- Swings on a vertical shaft and works two pivots at its far end, in a vacuum robot. Underside is zero; the shaft's axis is the origin.
- Shaft end: 30 across, top at 3, four M5 threads on an 18 circle, and a 3 mm dowel at x = 10.5, y = 0, midway between two of them, standing 4 higher. A centre hole in the shaft must not trap air.
- Two pivot pins stand at x = −193.5, y = ±40, on height 15. Each is bored through, which vents the hole under its spigot, and has an 8 mm spigot 3 long, a 32 flange and three M3 threads on a 22 circle, open downward.
- A turntable turns 2 mm below. Round the shaft a loose spacer, 33.6 across, ends 0.1 below the underside, which keeps it in place. Links move 1 mm above height 15.
- Two stop posts at radius 92, reaching height 9.5, meet its sides with up to 145 N.
- 12 N m; 170 N sideways at a pivot; 20 N down, up to 425 from the axis.
- 300 a year.

With 2 mm below and 1 mm above, every screw head must be sunk. The pivots' M3 screws are countersunk from underneath, and the four M5 heads lie in a 28 recess, 7 deep. Between that and the 3 mm shaft seat a 5 mm web remains for them to clamp.

The plan is a triangle: a hub of 32.5 radius, two ends of 19.5 round the pivots, and straight sides for the posts to meet. A 70 hole and a 20 hole take out inertia. Beside the larger one two rails remain, nearly 18 mm wide; 20 N acting 278 mm further out bends them to about 4 MPa.

The dowel meets a radial slot with a lead-in, since it enters before the shaft does. A 2 mm hole through the web vents the shaft's centre hole. It is milled from 6061 plate, the top first, then the underside in soft jaws.

The part in FreeCAD (millimetres):

```python
"""Drive link."""

import math
import FreeCAD as App
import Part
from FreeCAD import Vector

LEAD, BREAK = 0.5, 0.3  # lead-in chamfer, broken edge
SLIP = 0.04
DOWEL_FIT = 0.02  # a dowel is this tight in one piece and this free in the other
CLEAR = {2: 2.4, 3: 3.4, 4: 4.5, 5: 5.5, 6: 6.6}
FLAT_HEAD = 2.24  # ISO 10642: head over thread diameter


def polar(radius, angles, centre=(0, 0)):
    return [(centre[0] + radius * math.cos(math.radians(a)), centre[1] + radius * math.sin(math.radians(a))) for a in angles]


def ring(radius, count, start=0, centre=(0, 0)):
    return polar(radius, [start + k * 360 / count for k in range(count)], centre)


SLOT_TRAVEL = 2  # a dowel that only clocks a piece enters a slot that is this much longer than wide
SHAFT_PIN = (3, 8)
CRANK_T = 15
PILOT_D = 30
SPIGOT_H = 3
CRANK_SPOTS = ring(9, 4, 45)
CRANK_PIN_SPOT = polar(10.5, [0])
CRANK_VENT_D = 2  # through the drive link's web, so that the shaft's centre hole traps no air
LINK_W = 39
PIN_SPOTS = ring(11, 3, 60)
SPIGOT_D = 8
ELBOW_X, ELBOW_Y, CRANK_HUB_R, CRANK_CHAMFER = -193.5, 40, 32.5, 3
ELBOW_SPOTS = [(ELBOW_X, -ELBOW_Y), (ELBOW_X, ELBOW_Y)]  # right, left
CRANK_DISCS = [(0, 0, CRANK_HUB_R), *((x, y, LINK_W / 2) for x, y in ELBOW_SPOTS[::-1])]
CRANK_HOLES = [((-147, 0), 70), ((-65, 0), 20)]
CRANK_RECESS = (28, 7)
ELBOW_SCREW_SPOTS = [(x + u, y + v) for x, y in ELBOW_SPOTS for u, v in PIN_SPOTS]


def section(points):
    return Part.Face(Part.makePolygon(points + points[:1]))


def tangents(discs):
    """The straight sides round discs (x, y, radius) that are listed anticlockwise."""
    sides = []
    for (x0, y0, r0), (x1, y1, r1) in zip(discs, discs[1:] + discs[:1]):
        normal = math.degrees(math.atan2(y1 - y0, x1 - x0) - math.acos((r0 - r1) / math.hypot(x1 - x0, y1 - y0)))
        sides.append((*polar(r0, [normal], (x0, y0)), *polar(r1, [normal], (x1, y1))))
    return sides


def plan(discs):
    """The face of a plate: the discs and the straight sides between them."""
    sides = [(Vector(*a, 0), Vector(*b, 0)) for a, b in tangents(discs)]
    edges = []
    for (a, b), (c, _), (x, y, r) in zip(sides, sides[1:] + sides[:1], discs[1:] + discs[:1]):
        centre = Vector(x, y, 0)
        middle = centre + ((b - centre) + (c - centre)).normalize() * r
        edges.append(Part.LineSegment(a, b).toShape())
        edges.append(Part.Arc(b, middle, c).toShape())
    return Part.Face(Part.Wire(edges))


def downward(tool, z, spots=((0, 0),)):
    return [tool.translated(Vector(x, y, z)) for x, y in spots]


def upward(tool, z, spots=((0, 0),)):
    return downward(tool.rotated(Vector(0, 0, 0), Vector(1, 0, 0), 180), z, spots)


def round_cut(wall):
    """A hole along -z, by the (diameter, z) of its wall."""
    points = [Vector(d / 2, 0, z) for d, z in wall]
    points += [Vector(0, 0, wall[-1][1]), Vector(0, 0, wall[0][1])]
    return section(points).revolve(Vector(0, 0, 0), Vector(0, 0, 1), 360)


def bore(d, depth, lead=0.0):
    return round_cut(([(d + 2 * lead, 0), (d, -lead)] if lead else [(d, 0)]) + [(d, -depth)])


def countersink(d, through, sunk=0.0):
    mouth = FLAT_HEAD * d + 2 * sunk
    return round_cut([(mouth, 0), (CLEAR[d], -(mouth - CLEAR[d]) / 2), (CLEAR[d], -through)])


def slot_cut(wall, travel):
    """A slot along x, by the (width, z) of its wall."""
    side = [Vector(travel / 2, -w / 2, z) for w, z in wall]
    opposite = [Vector(travel / 2, w / 2, z) for w, z in reversed(wall)]
    axis = [Vector(travel / 2, 0, wall[-1][1]), Vector(travel / 2, 0, wall[0][1])]
    middle = section(side + opposite).extrude(Vector(-travel, 0, 0))
    end = section(side + axis).revolve(axis[0], Vector(0, 0, 1), 180)
    other_end = end.rotated(Vector(0, 0, 0), Vector(0, 0, 1), 180)
    return middle.fuse([end, other_end]).removeSplitter()


SPIGOT_HOLE = (SPIGOT_D, SPIGOT_H + 0.5)
CRANK_SEAT = (PILOT_D + SLIP, SPIGOT_H)
CRANK_PIN_LEAD_ANGLE = 60  # included; the dowel enters its slot before the shaft enters the seat

crank = plan(CRANK_DISCS).extrude(Vector(0, 0, CRANK_T))
crank = crank.makeChamfer(CRANK_CHAMFER, [e for e in crank.Edges if abs(e.CenterOfMass.z) < 0.001])
crank = crank.makeChamfer(BREAK, [e for e in crank.Edges if abs(e.CenterOfMass.z - CRANK_T) < 0.001])
for spot, d in CRANK_HOLES:
    crank = crank.cut(downward(bore(d, CRANK_T, LEAD), CRANK_T, [spot]))
crank = crank.cut(upward(bore(*CRANK_SEAT, LEAD), 0))
crank = crank.cut(downward(bore(*CRANK_RECESS), CRANK_T))
crank = crank.cut(downward(bore(CRANK_VENT_D, CRANK_T), CRANK_T))
crank = crank.cut(downward(bore(CLEAR[5], CRANK_T), CRANK_T, CRANK_SPOTS))

pin_slot_w = SHAFT_PIN[0] + DOWEL_FIT
pin_lead_h = LEAD / math.tan(math.radians(CRANK_PIN_LEAD_ANGLE / 2))
pin_slot = slot_cut(
    [(pin_slot_w + 2 * LEAD, SPIGOT_H), (pin_slot_w, SPIGOT_H + pin_lead_h), (pin_slot_w, CRANK_T)],
    SLOT_TRAVEL,
)
crank = crank.cut(downward(pin_slot, 0, CRANK_PIN_SPOT))

crank = crank.cut(downward(bore(*SPIGOT_HOLE, LEAD), CRANK_T, ELBOW_SPOTS))
crank = crank.cut(upward(countersink(3, CRANK_T), 0, ELBOW_SCREW_SPOTS))

result = crank
Part.show(result)
```
